- Needed: 8,400 a year, 21 in each cryopump.
- Job: to hold the plates of a 20 K array apart, and to carry their heat down the stack to a cap on the cold station. Three stand in each of seven layers.
- The stack is a cap 2 mm thick and seven plates 0.8 mm thick, threaded on three M4 stainless rods 130 mm long. Each rod needs at least 5 mm free at both ends for its nut.
- The rods stand 36 mm from the array's axis. There the plates are flat from 30 to 41.1 mm radius, then bend.
- The layers are to be equal, and as tall as the rods allow.
- Heat: up to 5 W through the lowest three spacers.
- The clamped stack is soldered at 125 °C. It works in high vacuum.

The rods are stainless and conduct poorly when cold, so these tubes have to carry the heat. I drill and part them from OFHC copper bar, tumble off the burrs and nickel plate them.

**Length 16 mm.** Of the 130 mm rod, 10 mm goes to the nuts, 2 mm to the cap and 5.6 mm to the plates. The remaining 112.4 mm makes seven layers of 16 mm.

**Outside 8 mm.** Round a rod at 36 mm radius, that reaches 40 mm and stays 1.1 mm short of the plates' bend, so the whole end face sits flat and solders.

**Bore 4.5 mm.** It slips over the M4 rod and leaves 34 mm² of copper.

Three spacers give 103 mm². With about 1,000 W/m·K for copper at 20 K, 5 W × 0.016 m / (1,000 × 103 mm²) is 0.8 K across the lowest layer.

The part in FreeCAD (millimetres):

```python
"""Array spacer."""

import FreeCAD as App
import Part
from FreeCAD import Vector

CLEAR = {3: 3.4, 4: 4.5, 5: 5.5, 6: 6.6, 8: 9}
SPACER_D = 8
SPACER_L = 16

d = SPACER_D
inside = CLEAR[4]
length = SPACER_L

tube = Part.makeCylinder(d / 2, length).cut(Part.makeCylinder(inside / 2, length))

result = tube
Part.show(result)
```
